A rope comes up through a panel exactly on the axis of a swivelling pulley, and bends over a small roller toward the sheave. Design the swivel's lower journal. Datum: swivel axis and panel face; x toward the sheave.

- Bearing 12 x 24 x 6 from z 7 to 13.
- Fixed base: top at z 18, with an 18 mm bore. Its stop pocket, floor at z 14.5 and 15.5 mm in radius, opens to the rear; a lug 6 mm wide in it gives ±45°.
- Two side plates, 16 mm apart. In each: M4 screw at x -6, z 28.5; 5 mm dowel at x 10, z 29.5; 3 mm dowel at x -10, z 25.
- The 5 mm dowel is also the roller's axle: roller 22 across, 4 wide, with a 5.3 mm hub.
- Sheave 99 across, 8 wide, centred at x 50, z 66; its rope groove, 5 mm wide and 23 mm deep, also takes the roller's rim.
- Rope 1 mm. Load on the bearing: 280 N sideways, 280 N down.
- Eighty a year.

One turned piece of 303 stainless combines journal, stop and head; it cuts freely and needs no coating on the fits. The journal is 12.01 mm for a press fit, and a 15 mm shoulder bears on the bearing's inner ring only. A 4 mm bore lets the rope through on the axis.

The 32 mm head begins at z 19, 1 mm above the base, and is milled to 16 mm between the plates. The M4 threads clamp the plates, and the two reamed dowel holes place them. A slot 5.4 mm wide, open at the front, holds the roller with 0.5 mm below it.

The head's front upper corner would lie 48.5 mm from the sheave's centre, inside its 49.5 mm radius. A 2.5 mm chamfer moves it out to 50.2.

The lug is 6 mm wide and reaches 13 mm to the rear, from z 15, so it runs 0.5 mm above the pocket's floor. Its inner corners are rounded like a milled pocket's.

CAD program (FreeCAD, mm):

```python
"""Lower pivot."""

import math
import FreeCAD as App
import Part
from FreeCAD import Vector

FIT = 0.02
TIGHT = 0.01
LEAD_IN = 0.5
ROPE = 1
B6901 = (12, 24, 6)
LOWER_BEARING = 7
BASE_TOP = 18
STOP_W = 6
STOP_REACH = 13
STOP_LOW = 15
STOP_CORNER = 2.1
PIVOT_D, PIVOT_FRONT, PIVOT_EASE, PIVOT_SHOULDER, PIVOT_BORE, CHEEK_GAP = 32, 14, 2.5, 15, 4, 16
LOWER_HEAD = (19, 33.5)
ROLLER_R = 10 * ROPE
ROLLER_PIN = 5
ROLLER_SLOT = 5.4
ROLLER_AT = (ROLLER_R, 29.5)  # its rim runs inside the sheave's groove
SHEAVE_X = 50
SHEAVE_Z = 66
CHEEK_SCREW = (-56, 37.5)
CHEEK_DOWEL = (ROLLER_AT[0] - SHEAVE_X, SHEAVE_Z - ROLLER_AT[1])
CHEEK_PIN, CHEEK_PIN_AT = 3, (-60, 41)
PIVOT_SEAT = B6901[0] + TIGHT  # k5
LOWER_PIVOT_OUT = [(B6901[0] - 1, LOWER_BEARING), (PIVOT_SEAT, LOWER_BEARING + LEAD_IN), (PIVOT_SEAT, LOWER_BEARING + B6901[2]),
                   (PIVOT_SHOULDER, LOWER_BEARING + B6901[2]), (PIVOT_SHOULDER, LOWER_HEAD[0]), (PIVOT_D, LOWER_HEAD[0]), (PIVOT_D, LOWER_HEAD[1])]
Y = Vector(0, 1, 0)
Z = Vector(0, 0, 1)


def rod(d, z0, z1):
    return Part.makeCylinder(d / 2, z1 - z0, Vector(0, 0, z0))


def block(x0, x1, y0, y1, z0, z1):
    corner = Vector(min(x0, x1), min(y0, y1), min(z0, z1))
    return Part.makeBox(abs(x1 - x0), abs(y1 - y0), abs(z1 - z0), corner)


def half_section(outside, bore=0):
    """The sketch of a turned piece; bore is a diameter or an outline."""
    inside = bore if isinstance(bore, list) else [(bore, outside[0][1]), (bore, outside[-1][1])]
    points = [Vector(d / 2, 0, z) for d, z in outside + inside[::-1]]
    return Part.Face(Part.makePolygon(points + points[:1]))


def on_pivot(place, side_z):
    """A hole of the cheeks as (x, z) of a pivot; side_z is -1 for the lower one."""
    return SHEAVE_X + place[0], SHEAVE_Z + side_z * place[1]


def pivot_flats(head, side_z):
    """A screw from each side holds the head, and two dowels through both cheeks keep the journals in line."""
    cuts = [block(-PIVOT_D, PIVOT_D, side * CHEEK_GAP / 2, side * PIVOT_D, *head) for side in (-1, 1)]
    cuts.append(block(PIVOT_FRONT, PIVOT_D, -PIVOT_D, PIVOT_D, *head))
    edge = Vector(PIVOT_FRONT, 0, head[side_z < 0])
    width = PIVOT_EASE * math.sqrt(2)
    ease = Part.makeBox(width, PIVOT_D, width, edge - Vector(width / 2, PIVOT_D / 2, width / 2))
    ease.rotate(edge, Y, 45)  # clears the sheave
    cuts.append(ease)
    for place, d in ((CHEEK_SCREW, 4), (CHEEK_DOWEL, ROLLER_PIN - FIT), (CHEEK_PIN_AT, CHEEK_PIN - FIT)):
        x, z = on_pivot(place, side_z)
        cuts.append(Part.makeCylinder(d / 2, CHEEK_GAP, Vector(x, -CHEEK_GAP / 2, z), Y))
    return cuts


def roller_room():
    r = ROLLER_SLOT / 2
    x0 = PIVOT_D / 4 - (PIVOT_D / 2 - 1) / 2
    x1 = PIVOT_D / 4 + (PIVOT_D / 2 - 1) / 2
    z = LOWER_HEAD[1]
    a, b = Vector(x0, -r, z), Vector(x1, -r, z)
    c, d = Vector(x1, r, z), Vector(x0, r, z)
    room = Part.Wire([
        Part.LineSegment(a, b).toShape(),
        Part.Arc(b, Vector(x1 + r, 0, z), c).toShape(),
        Part.LineSegment(c, d).toShape(),
        Part.Arc(d, Vector(x0 - r, 0, z), a).toShape(),
    ])
    return Part.Face(room).extrude(Z * (BASE_TOP - LOWER_HEAD[1]))


def stop_lug():
    height = LOWER_HEAD[0] - STOP_LOW
    lug = rod(PIVOT_SHOULDER, STOP_LOW, LOWER_HEAD[0])
    lug = lug.fuse(block(-STOP_REACH, 0, -STOP_W / 2, STOP_W / 2, STOP_LOW, LOWER_HEAD[0])).removeSplitter()
    corners = [e for e in lug.Edges
               if abs(e.BoundBox.ZLength - height) < 0.01 and -STOP_REACH + 0.1 < e.CenterOfMass.x < -0.1]
    return lug.makeFillet(STOP_CORNER, corners)


pivot = half_section(LOWER_PIVOT_OUT).revolve(Vector(0, 0, 0), Z, 360)
pivot = pivot.fuse(stop_lug()).removeSplitter()
pivot = pivot.cut(rod(PIVOT_BORE, LOWER_BEARING, LOWER_HEAD[1]))
for tool in pivot_flats(LOWER_HEAD, -1):
    pivot = pivot.cut(tool)
pivot = pivot.cut(roller_room())

result = pivot.removeSplitter()
Part.show(result)
```
